- Closes the top of a benchtop steriliser's cabinet and the upper part of both sides.
- Datum: bench level, under the middle of the front panel's face. x is to the right, y to the rear, z up.
- Outer faces: sides at x = ±345, rear at y = 660, top at z = 560. The front panel's face is at y = 0.
- The side panels below end at z = 484. A rail behind each seam laps it up to z = 497.
- M5 screws enter nuts in the panels behind: one on each side at y = 40, z = 511, and two in the rear at x = ±300, z = 547.
- A hand drive stands under x = 160, y = 52. It must be reached with an 8 mm nut driver, through a hole that takes a 20 mm blanking plug.
- The machine runs on 230 V, so the cover is earthed: an M6 x 12 weld stud points down from its underside at x = 120, y = 605, for a lead from the rear panel.
- Carries no working load. Indoors, wiped with ethanol.
- 300 a year.

This is a shallow lid with two sides and a rear edge, so it folds from one sheet. I use 1.2 mm mild steel, laser cut, bent and powder coated. A pressed lid would need a large tool for 300 pieces.

The sides come down 74 mm to z = 486, which leaves a 2 mm seam over the side panels with the rail behind it. The rear turns down 22 mm, enough for the two screws 13 mm below the top. The front edge stops at y = 1, just behind the panel's face. The bends have a 4 mm inside radius. Where side and rear bends meet, the corners are relieved so that the sheet does not tear or bunch.

The screw holes are 6 mm for M5, which gives half a millimetre each way to line up the seams. The 20 mm hole sits right over the hand drive. The cut edges are broken by 0.3 mm, for hands and so that the coating covers them.

The earth stud is a bought part and is not in the model. It is welded on before coating, with its thread and flange masked, so that the lead's lug sits on bare metal.

The model, in build123d:

```python
"""Top cover."""

from build123d import *

X, Y, Z = Vector(1, 0, 0), Vector(0, 1, 0), Vector(0, 0, 1)
CUT = Mode.SUBTRACT


def at(x, y, z, way=Z, across=None):
    """A place whose z axis points along way."""
    return Plane((x, y, z), x_dir=across or (Y if abs(way.X) == 1 else X), z_dir=way).location


HALF = 345
DEPTH = 660
TOP = 560
SEAM_Z = 485
SKIN = 1.2
SHEET = 2
LIP = 22
TOP_R = 4
INNER = HALF - SKIN
EDGE_BREAK = 0.3  # the panels' cut edges are brushed off by this much before coating; with 0 they are as cut
PLUG_D = 20
AXIS_X = -80
AXIS_Z = 300
BORE_R = 179
YOKE_T = 20
BREAK_T = 5
YOKE_BACK = SHEET + BREAK_T + YOKE_T
SPAN = 240
BLOCK_Y = (-25, 30)
LOCK = Pos(AXIS_X + SPAN, YOKE_BACK - BLOCK_Y[0], AXIS_Z)
RELEASE_PLUG = LOCK * Pos(0, 0, TOP - AXIS_Z)
TOP_SCREWS, UPPER_SCREWS, LOWER_SCREWS = ([at(side * HALF, 40, z, X * side) for side in (1, -1)] for z in (511, 455, 73))
TOP_REAR_SCREWS = [at(x, DEPTH, TOP - 13, Y) for x in (-300, 300)]


def block(x, y, z, mode=Mode.ADD):
    """A box between two values on each axis."""
    with Locations((min(x), min(y), min(z))):
        Box(*(abs(b - a) for a, b in (x, y, z)), align=Align.MIN, mode=mode)


def rod(d, z0, z1, places=(Pos(),), mode=Mode.ADD):
    with Locations(*(place * Pos(0, 0, (z0 + z1) / 2) for place in places)):
        Cylinder(d / 2, abs(z1 - z0), mode=mode)


def holes(places, d, depth=8):
    rod(d, -depth, 0, places, CUT)


def strip(place, path, t, width, radius=None):
    """Bent sheet that lies to the left of path, extruded from place."""
    steps = [(Vector(b) - Vector(a)).normalized() for a, b in zip(path, path[1:])]
    lefts = [a.cross(b).Z > 0 for a, b in zip(steps, steps[1:])]
    other = [Vector(p) + Z.cross(a + b) * t / (1 + a.dot(b)) for p, a, b in zip(path, steps[:1] + steps, steps + steps[-1:])]
    with BuildSketch(place) as section:
        Polygon(*path, *other[::-1], align=None)
        for near, far, left in zip(path[1:], other[1:], lefts):
            for corner, outside in ((near, left), (far, not left)):
                fillet(section.vertices().sort_by_distance(corner)[0], (radius or t) + t * outside)
    extrude(section.sketch, width, dir=Plane(place).z_dir)


def break_edges(part, t, edge):
    """Chamfers both sides of a sheet's outline and windows, but not its screw holes."""
    if edge:
        cut = part.faces().filter_by(lambda face: face.area < t * face.outer_wire().length / 2)
        chamfer(cut.edges().filter_by(lambda e: abs(e.length - t) > 0.01 and not (e.is_closed and e.radius < BORE_R)), edge)


edge = EDGE_BREAK

hem = SEAM_Z + 1
with BuildPart() as part:
    strip(at(0, DEPTH - 6, 0, -Y), [(HALF, hem), (HALF, TOP), (-HALF, TOP), (-HALF, hem)], SKIN, DEPTH - 7, TOP_R)
    strip(at(6 - HALF, 0, 0, X), [(DEPTH, TOP - LIP), (DEPTH, TOP), (DEPTH / 2, TOP)], SKIN, 2 * HALF - 12, TOP_R)
    for side in (-1, 1):
        block((side * INNER, side * HALF), (DEPTH - 6, DEPTH), (hem, TOP - 7))
    break_edges(part, SKIN, edge)
    holes(TOP_SCREWS + TOP_REAR_SCREWS, 6)
    holes([RELEASE_PLUG], PLUG_D)

result = part.part
```
